Design the upper housing of a laboratory balance. Datum: bench at height 0, pan axis as origin, y to the rear.

It closes a base whose rim is 208 mm wide and rises from 32 mm at the front (y = -196) to 62 mm at the rear (y = 140). At 95 mm it carries a loose floor plate, which takes 10 N, and four posts tapped M4 at (±82.5, -71) and (±77.5, 94). Two 3 mm glass doors, x = ±83 to ±86, slide rearward on it, lower edges at 90 mm. A 9 mm stem passes freely through the middle, and spills must not follow it. Underneath, a loose 46 mm weight, top at 86 mm, must not jump more than 2 mm. A 127 x 82 mm touchscreen faces a seated user. Sockets: USB on the left, serial and power at the rear.

Five hollow towers of the base meet it from below, with their seats at 42 mm at (0, -168) and at 70 mm at (±74, -43) and (±74, 57). Each seat is the bottom of a cup, 8 mm across there and 4 mm deep, which centres the housing. 3 mm panes stand before and behind the floor plate, and an earth spring presses under it, screwed down at (-52, 79). A 133 mm draft ring stands on the plate; three pins must locate both. The pan's support reaches down to 98 mm, with a groove underneath, 8.9 to 18.5 mm across and 4.8 mm deep. A 16 x 15 mm power key and a 3 mm lamp sit left of the screen, under one 0.25 mm film with it, and a 15 mm bubble level at (0, 121).

Indoors, 10 to 35 °C, wiped clean. 2,500 a year.

One piece has to be a cover, a door track and a drip guard. At 2,500 a year I mould it in ABS with walls of about 3 mm.

The tracks are 3.6 mm wide at the bottom, 0.3 mm more than the glass on each side. They, the floor recess and the screen pocket all open upward, so the mould pulls straight. Only the socket openings at the left and rear need slides. A notch inside each track lets a fingertip under the floor plate.

The stem passes a 12 mm hole with 1.5 mm clear all round. A collar round it stands 5.5 mm above the recess floor, so a spill runs past it. Two ribs underneath end at 87 mm, 1 mm above the weight.

The front slopes 21.5 degrees towards the user. The recess for its film, 0.25 mm deep, is cut straight up, like the screen pocket. Cut square to the slope, its rear edge would overhang the mould's pull by 0.09 mm. Bosses inside take the posts' screws, and five more take tapping screws from below, through hollow towers of the base, so none show.

The model, in build123d:

```python
"""Shell. The origin is at bench height, 7 mm behind the pan axis (see PAN_Y)."""

from functools import cache
from math import radians, tan
from build123d import *

SIDES = (-1, 1)
UP = (0, 0, 1)
DOWN = (0, 0, -1)
LEFT = (-1, 0, 0)
RIGHT = (1, 0, 0)
BACK = (0, 1, 0)
WALL = 3
DECK, FLOOR_Z = 96.5, 95
BOW_FRONT, BOW_REAR = 12, 6
SEAM = Plane(Location((0, 0, 50), (5, 0, 0)))
FACE = Plane(Location((0, -94, DECK), (21.5, 0, 0)))
HALF_WIDTH, SIDE_LEAN, SIDE_HEIGHT = 104, 2.5, 70
SEAM_OUTLINE = (HALF_WIDTH, -204, 133, 42, 10)
DECK_OUTLINE, DECK_FLARE = (95, -260, 128, 42, 8), (127, -260, 144, 42, 12)
FACE_OUTLINE, FACE_FLARE = (97.5, -105, 300, 28, 12), (142, -370, 300, 120, 12)
SCOOP_Y, SCOOP_Z, SCOOP_RAMP = (-54, 61), 91, 10
LIFT_NOTCH = (9, 26)  # lets a fingertip under each side of the floor plate
LEVEL_AT, LEVEL_D, LEVEL_H = (0, 114), 15, 6
TOWERS = [(0, -175, 42), *[(s * 74, y, 70) for s in SIDES for y in (-50, 50)]]  # screws from below
FILM = 0.25
OVERLAY_OUTLINE = (94.5, -102, -2, 25, 6)
SCREEN_AT = (0, -44)
SCREEN_GLASS, SCREEN_BODY = (127, 82, 1.1), (121, 76, 5)  # 5 inch panel under its cover glass
KEY_AT = (-76, -32)
KEY_BODY = (16, 15)
LAMP_AT = (-76, -20)
USB_Y, USB_Z = -118, 60.5
LABEL = (42, 23)
LABEL_PLANE = Plane(
    origin=SEAM.from_local_coords((-HALF_WIDTH + SIDE_LEAN * 14.5 / SIDE_HEIGHT, USB_Y + 4, 0)) + (0, 0, 14.5),
    x_dir=-SEAM.y_dir,
    z_dir=Vector(SIDE_LEAN, 0, SIDE_HEIGHT).cross(SEAM.y_dir),
)
USB_ON_LABEL = tuple(LABEL_PLANE.to_local_coords(Vector(-HALF_WIDTH, USB_Y, USB_Z)))[:2]
USB_ROLL, USB_WALL = 5, 1.2
PORTS = Plane(Location((-63, 126.3, 72.5), (0, 0, 4)) * Rot(-88, 0, 0))  # rear sockets, beside the weigh cell
PORT_RECESS, PORT_WALL, SERIAL_X, JACK_X = (52, 15), 1.5, 8, -17
SERIAL_SCREWS = [(SERIAL_X + s * 12.5, 0) for s in SIDES]  # D-sub 9
GLASS, PLAY = 3, 0.3
DOOR_X, DOOR_Y, TRACK_Z = 83, (-73.5, 94), 90
FRONT_PANE_Y = -81.3
REAR_PANE_Y = 88.5
FRONT_POST, FRONT_PORT = (75, -84, 89.5, -70), (82.5, -78)
REAR_POST, REAR_PORT = (70, 80, 82.5, 94), (77.5, 87)
POST_SCREWS = [(s * x, y) for x, y in (FRONT_PORT, REAR_PORT) for s in SIDES]
POST_BOSS_Z = 86.5
PAN_Y = -7
STEM_HOLE = 12
RING_D = 133
RING_WALL = 2
RING_PIN_D, RING_PIN_TOP = 4, 99.5  # three pins of the shell locate floor plate and ring
RING_PINS = [(p.position.X, p.position.Y + PAN_Y) for p in PolarLocations(RING_D / 2 - RING_WALL - PLAY - RING_PIN_D / 2, 3, 90).local_locations]
COLLAR_D, COLLAR_TOP = 15.4, 100.5  # keeps spills from the stem; it stands in a groove of the pan support
EARTH_AT = (-52, 72)
EARTH_Z = 92.5
EARTH_W = 8
EARTH_Y = (5, -6, -20)
WEIGHT_H = 8.5
WEIGHT_Z = 77.5
GUARD_Z = WEIGHT_Z + WEIGHT_H + 1  # ribs of the shell stop the loose weight after 1 mm
ARM_T = 1.21
ARM_HALF = 17.6
VEE_X = (ARM_HALF - ARM_T - PLAY, ARM_HALF + PLAY)


def plan(outline, inset=0, bows=(BOW_FRONT, BOW_REAR)):
    """A rounded outline with a bowed front and back."""
    half, front, rear = outline[0] - inset, outline[1] + inset, outline[2] - inset
    with BuildSketch() as sketch:
        with BuildLine():
            nose = ThreePointArc((-half, front + bows[0]), (0, front), (half, front + bows[0]))
            if bows[1]:
                tail = ThreePointArc((half, rear - bows[1]), (0, rear), (-half, rear - bows[1]))
            else:
                tail = Line((half, rear), (-half, rear))
            Line(nose @ 1, tail @ 0)
            Line(tail @ 1, nose @ 0)
        make_face()
        fillet(sketch.vertices().sort_by(Axis.Y)[:2], outline[3] - inset)
        fillet(sketch.vertices().sort_by(Axis.Y)[-2:], outline[4] - inset)
    return sketch.sketch


def rounded(points):
    """A face from corners (x, y) or (x, y, radius)."""
    with BuildSketch() as sketch:
        with BuildLine():
            Polyline([p[:2] for p in points], close=True)
        make_face()
        for x, y, radius in (p for p in points if len(p) > 2):
            fillet(sketch.vertices().sort_by_distance((x, y, 0))[0], radius)
    return sketch.sketch


def both_sides(half):
    """The corners of an outline that is symmetric about x = 0, from its right half."""
    return [*half, *[(-x, *rest) for x, *rest in reversed(half)]]


def box_corners(x0, y0, x1, y1, radius):
    return [(x0, y0, radius), (x1, y0, radius), (x1, y1, radius), (x0, y1, radius)]


def peg(x, y, z, d, length, draft):
    """A drafted boss or core pin, d across at its tip z; it runs up by length, or down if that is negative."""
    root = d / 2 + abs(length) * tan(radians(draft))
    return Solid.make_cone(d / 2, root, abs(length), Plane((x, y, z), z_dir=UP if length > 0 else DOWN))


def edges_at(piece, z):
    """The edges of a piece's level faces at the height z."""
    return piece.faces().filter_by(Plane.XY).filter_by_position(Axis.Z, z - 0.01, z + 0.01).edges()


@cache
def shell_form(inset):
    """The shell as a solid, its faces moved in by inset."""
    leaning = (HALF_WIDTH - SIDE_LEAN, SEAM_OUTLINE[1] + SIDE_LEAN, SEAM_OUTLINE[2] - SIDE_LEAN, *SEAM_OUTLINE[3:])
    with BuildPart() as form:
        loft([SEAM * plan(SEAM_OUTLINE, inset), Pos(Z=SIDE_HEIGHT) * (SEAM * plan(leaning, inset))])
        loft([Pos(Z=DECK - 80) * plan(DECK_FLARE, inset), Pos(Z=DECK) * plan(DECK_OUTLINE, inset)], mode=Mode.INTERSECT)
        loft([FACE.offset(-130 - inset) * plan(FACE_FLARE, inset), FACE.offset(-inset) * plan(FACE_OUTLINE, inset)], mode=Mode.INTERSECT)
        if inset:
            split(bisect_by=Plane.XY.offset(DECK - inset), keep=Keep.BOTTOM)
            fillet(form.edges() - form.faces().filter_by(SEAM).edges(), WALL / 2)
        else:
            top = form.faces().filter_by(Plane.XY) + form.faces().filter_by(FACE)
            fillet(top.edges(), 2)
        # recess for the floor plate
        with BuildSketch(Plane.XY.offset(FLOOR_Z - inset)):
            add(rounded(box_corners(-DOOR_X - 1, FRONT_PANE_Y - PLAY - inset, DOOR_X + 1, REAR_PANE_Y + GLASS + PLAY + inset, 1)))
        extrude(amount=10, mode=Mode.SUBTRACT)
        # door tracks and finger scoops
        with BuildPart(mode=Mode.PRIVATE) as track:
            with BuildSketch(Plane.XY.offset(TRACK_Z - inset)):
                add(rounded(box_corners(DOOR_X - PLAY - inset, DOOR_Y[0] - 1 - inset, DOOR_X + GLASS + PLAY + inset, 140, 0.5 + inset)))
            extrude(amount=12, taper=-1)
            with BuildSketch(Plane.YZ.offset(DOOR_X + 1)):
                low, high = SCOOP_Z - inset, DECK + 2 - inset
                add(rounded([(SCOOP_Y[0] - inset, high), (SCOOP_Y[0] + SCOOP_RAMP - inset, low, 12), (SCOOP_Y[1] - SCOOP_RAMP + inset, low, 12), (SCOOP_Y[1] + inset, high)]))
            extrude(amount=30)
            with BuildSketch(Plane.XY.offset(SCOOP_Z - 0.5 - inset)):
                add(rounded(box_corners(DOOR_X - LIFT_NOTCH[0] - inset, PAN_Y - LIFT_NOTCH[1] / 2 - inset, DOOR_X + 2, PAN_Y + LIFT_NOTCH[1] / 2 + inset, 2)))
            extrude(amount=12, taper=-2)
        with BuildSketch(Plane.XY.offset(EARTH_Z - inset)):
            with Locations((EARTH_AT[0], EARTH_AT[1] + (EARTH_Y[0] + EARTH_Y[2]) / 2)):
                RectangleRounded(EARTH_W + 1 + 2 * inset, EARTH_Y[0] - EARTH_Y[2] + 3 + 2 * inset, 1 + inset)
        extrude(amount=10, taper=-2, mode=Mode.SUBTRACT)
        add([track.part, mirror(track.part, Plane.YZ, mode=Mode.PRIVATE)], mode=Mode.SUBTRACT)
        add(peg(*LEVEL_AT, DECK - LEVEL_H - inset, LEVEL_D + 0.2 + inset, 12, 1), mode=Mode.SUBTRACT)
    return form.part


def shell_hollow():
    """The room inside the shell, rounded where tracks, scoops and pockets hang into it"""
    with BuildPart() as hollow:
        add(shell_form(WALL))
        fillet(edges_at(hollow, FLOOR_Z - WALL).filter_by_position(Axis.Y, FRONT_PORT[1], REAR_PANE_Y), WALL / 2)
        fillet(edges_at(hollow, SCOOP_Z - WALL).filter_by(lambda edge: abs(edge.center().X) > DECK_OUTLINE[0]), WALL / 2)
        fillet(edges_at(hollow, DECK - WALL), WALL / 3)
    return hollow.part


@cache
def usb_opening():
    with BuildPart() as cut:
        with BuildSketch(LABEL_PLANE.offset(-FILM)):
            RectangleRounded(*LABEL, 2)
        extrude(amount=50, dir=LEFT)
        with BuildSketch(LABEL_PLANE.offset(-WALL - 1)):
            with Locations(USB_ON_LABEL):
                RectangleRounded(16.4, 8.4, 1, rotation=USB_ROLL)  # for the 16 x 8 body of a USB A plug
        extrude(amount=10, dir=LEFT)
    return cut.part


@cache
def usb_channel():
    """Thins the wall from the seam up, so that the shell comes down over a socket that reaches its window"""
    with BuildPart() as cut:
        with BuildSketch(LABEL_PLANE.offset(-FILM - USB_WALL)):
            with Locations(Pos(USB_ON_LABEL) * Rot(Z=USB_ROLL)):
                add(rounded(both_sides([(11, -25), (10, 6.5, 1)])))
        extrude(amount=WALL, dir=RIGHT)
    return cut.part


@cache
def port_openings():
    """Recess and holes for the serial socket and the power jack"""
    with BuildPart() as cut:
        with BuildSketch(PORTS):
            RectangleRounded(*PORT_RECESS, 2)
        extrude(amount=50, dir=BACK)
        with BuildSketch(PORTS.offset(-PORT_WALL - 1)):
            with Locations((SERIAL_X, 0)):
                RectangleRounded(19, 10.6, 2)
            with Locations(SERIAL_SCREWS):
                Circle(1.7)
            with Locations((JACK_X, 0)):
                Circle(4.2)
        extrude(amount=10, dir=BACK)
    return cut.part


def on_face(point, depth=0):
    return FACE.from_local_coords((*point, -depth))


@cache
def make_shell():
    with BuildPart() as shell:
        add(shell_form(0))
        add(shell_hollow(), mode=Mode.SUBTRACT)
        # screw bosses and the pad behind the sockets
        with BuildPart(mode=Mode.PRIVATE) as inside:
            add([peg(x, y, z, 7.4, 40, 0.6) for x, y, z in TOWERS])
            add([peg(x, y, POST_BOSS_Z, 9, 10, 1) for x, y in POST_SCREWS])
            with BuildSketch(PORTS.offset(-PORT_WALL)):
                with Locations((0, -4)):
                    Rectangle(PORT_RECESS[0] + 6, 28)
            extrude(amount=6, taper=-10)
            add(shell_form(WALL / 2), mode=Mode.INTERSECT)
        add(inside.part)
        add([peg(x, y, (on_face((0, -89), WALL).Z if x == 0 else FLOOR_Z - WALL - 1), 2.7, -40, 0.3) for x, y, z in TOWERS], mode=Mode.SUBTRACT)
        # seats of the posts
        with BuildSketch(Plane.XY.offset(FLOOR_Z)):
            for x0, y0, x1, y1 in (FRONT_POST, REAR_POST):
                add(rounded([(x0 - PLAY, y0 - PLAY), (x1 + PLAY, y0 - PLAY, 9 if y0 < 0 else 1), (x1 + PLAY, y1 + PLAY), (x0 - PLAY, y1 + PLAY)]))
            mirror(about=Plane.YZ)
        extrude(amount=5, mode=Mode.SUBTRACT)
        # collar round the stem, pins for the ring, and the guard over the calibration weight
        add(peg(0, PAN_Y, COLLAR_TOP, COLLAR_D, FLOOR_Z - COLLAR_TOP, 1))
        add(peg(0, PAN_Y, FLOOR_Z, STEM_HOLE, COLLAR_TOP - FLOOR_Z, 1), mode=Mode.SUBTRACT)
        add([peg(x, y, RING_PIN_TOP, RING_PIN_D - 0.2, FLOOR_Z - RING_PIN_TOP, 1) for x, y in RING_PINS])
        with BuildSketch(Plane.XY.offset(FLOOR_Z - WALL)):
            with Locations([(s * sum(VEE_X) / 2, PAN_Y) for s in SIDES]):
                RectangleRounded(2, 26, 0.6)
        extrude(amount=GUARD_Z - FLOOR_Z + WALL, taper=1)
        with BuildSketch(Plane.XY.offset(POST_BOSS_Z)):
            with Locations(POST_SCREWS):
                Circle(2.25)
            with Locations((0, PAN_Y)):
                Circle(STEM_HOLE / 2)
            with Locations(EARTH_AT):
                Circle(1.6)
        extrude(amount=FLOOR_Z - POST_BOSS_Z, mode=Mode.SUBTRACT)
        # recesses in the sloping face, all open straight upward
        with BuildSketch(FACE.offset(-FILM)):
            add(plan(OVERLAY_OUTLINE, -PLAY, (BOW_FRONT, 0)))
        extrude(amount=1, dir=UP, mode=Mode.SUBTRACT)
        with BuildSketch(FACE.offset(-FILM - SCREEN_GLASS[2])):
            for centre, size in ((SCREEN_AT, SCREEN_GLASS), (KEY_AT, KEY_BODY)):
                with Locations((centre[0], centre[1] - 0.25)):
                    RectangleRounded(size[0] + 0.6, size[1] + 1, 0.8)
        extrude(amount=3, dir=UP, mode=Mode.SUBTRACT)
        with BuildSketch(FACE.offset(-WALL - 0.5)):
            with Locations((SCREEN_AT[0], SCREEN_AT[1] - 0.5)):
                RectangleRounded(SCREEN_BODY[0] + 1, SCREEN_BODY[1] + 2, 0.8)
            with Locations(KEY_AT):
                RectangleRounded(8, 6, 1)
        extrude(amount=5, dir=UP, mode=Mode.SUBTRACT)
        with Locations(on_face(LAMP_AT)):
            Cylinder(1.55, 12, mode=Mode.SUBTRACT)
        add([usb_opening(), usb_channel(), port_openings()], mode=Mode.SUBTRACT)
    return shell.part


result = make_shell()
```
